- Upright that holds a camera car's motor and one bearing of the differential it drives, at the right gear distance.
- Datum: the bearing's axis at the plate's front face. Floor 36 mm below, deck 37 mm above.
- Bearing 15 x 24 x 5 mm, flush with the front face; a 15 mm coupling leaves through it to the rear.
- Motor axis: 42.5 mm to one side, same height. The motor stands behind: 56 mm across, 100 mm long, 0.9 kg, 17.9 mm pilot, four M4 threads on a 30 mm circle.
- In front, a pinion 23.8 mm across turns 1.5 mm from the face. The gear it drives, 66.3 mm across on the bearing's axis, turns 2 mm from the face.
- Floor holes for M4, 4 mm behind the face: 62 and 24 mm toward the motor, 13 mm away from it.
- A gear cover meets the front face at three M3 points: 33 mm toward the motor, 26 mm above and below; 30 mm away from it, 29 mm below. Its rim lies on the face, 71.2 mm across round the bearing's axis and 30.2 mm round the motor's.
- 190 N between the gears; 4.6 g landings. 200 a year.

The gears' mesh depends on one distance, 42.5 mm, so bearing seat and motor register are cut in a single set-up. At 200 a year that means milling from a 6061-T6 block.

The plate is 8 mm thick. That holds the 5 mm bearing seat with a 3 mm lip behind it, bored 20 mm to pass the coupling, and leaves 2 mm beside the M4 threads in the foot. In a 4.6 g landing the overhung motor tips the plate about its rear edge with 41 N x 50 mm = 2.05 N m. Over the 4 mm from there to the screws that is about 510 N, shared by three screws in threads 10.5 mm deep.

An 18 mm hole takes the motor's pilot. The motor's screws come from the front and are countersunk, because the pinion sweeps over them at 1.5 mm. Three M3 threads take the gear cover.

The outline is 106.5 mm wide and 72 mm high, 1 mm short of the deck, with its upper corners rounded off around gear and motor.

The part in CadQuery (millimetres):

```python
"""Motor plate, drawn lying on its front face: x points toward the motor, y up and z to the rear."""

from math import cos, radians, sin
import cadquery as cq

PITCH = {3: 0.5, 4: 0.7, 5: 0.8, 6: 1, 8: 1.25, 12: 1.75}
CLEAR = {3: 3.4, 4: 4.5, 5: 5.5, 6: 6.6}
SUNK_HEAD = 2.24  # ISO 10642 head, in screw diameters
LEAD_IN = 0.4
BEARINGS = {"6901": (12, 24, 6, 15.8), "6802": (15, 24, 5, 17.9), "698": (8, 19, 6, 11.5), "686": (6, 13, 5, 8.2)}  # bore, outside, width, inner ring
DIFF_SEAT = BEARINGS["6802"][1] + 0.01  # H7: the inner ring is pressed on, the outer slides in
DIFF_Z = 117
FLOOR_Z = 81
SPUR_M = 1.25
SPUR_Z = 51
PINION_Z = 17
MOTOR_X = -SPUR_M * (SPUR_Z + PINION_Z) / 2
MOTOR_D = 56
MOTOR_SCREWS = [(15 * cos(radians(a)), 15 * sin(radians(a))) for a in (45, 135, 225, 315)]  # four M4 on a 30 mm circle
STAND_T = 8
MOTOR_PLATE_SCREWS = (-62, -24, 13)
GEAR_ROOM = 34
GEAR_COVER_SCREWS = [(30, -29), (-33, -26), (-33, 26)]

half, reach = GEAR_ROOM + 2, MOTOR_D / 2 - MOTOR_X
foot = FLOOR_Z - DIFF_Z
_, outside, width, _ = BEARINGS["6802"]

front = cq.Workplane(cq.Plane(origin=(0, 0, 0), xDir=(1, 0, 0), normal=(0, 0, -1)))  # its y points down
rear = cq.Workplane("XY", origin=(0, 0, STAND_T))
underside = cq.Workplane("XZ", origin=(0, foot, STAND_T / 2))

# a third number rounds that corner
top = [(reach, 14, 14), (30, half, 15), (-half, half, GEAR_ROOM)]
part = (
    cq.Workplane("XY")
    .polyline([(-half, foot), (reach, foot)] + [p[:2] for p in top])
    .close()
    .extrude(STAND_T)
)
for x, y, r in top:
    part = part.edges(cq.selectors.NearestToPointSelector((x, y, STAND_T / 2))).fillet(r)

# A bearing seat with its lead-in
part = part.copyWorkplane(front).cboreHole(outside - 4, DIFF_SEAT, width)
part = part.edges(cq.selectors.NearestToPointSelector((0, 0, 0))).chamfer(LEAD_IN)

# Blind threads, with the tap drill three pitches deeper
feet = [(-x, 0) for x in MOTOR_PLATE_SCREWS]
part = (
    part.copyWorkplane(underside)
    .pushPoints(feet)
    .hole(4, 10.5)
    .copyWorkplane(underside)
    .pushPoints(feet)
    .hole(4 - PITCH[4], 10.5 + 3 * PITCH[4])
)

part = part.copyWorkplane(rear).pushPoints([(-MOTOR_X, 0)]).hole(18)  # takes the motor's pilot
part = (
    part.copyWorkplane(front)
    .pushPoints([(x - MOTOR_X, -y) for x, y in MOTOR_SCREWS])
    .cskHole(CLEAR[4], SUNK_HEAD * 4, 90)
)
part = part.copyWorkplane(rear).pushPoints([(-x, y) for x, y in GEAR_COVER_SCREWS]).hole(3)

result = part
```
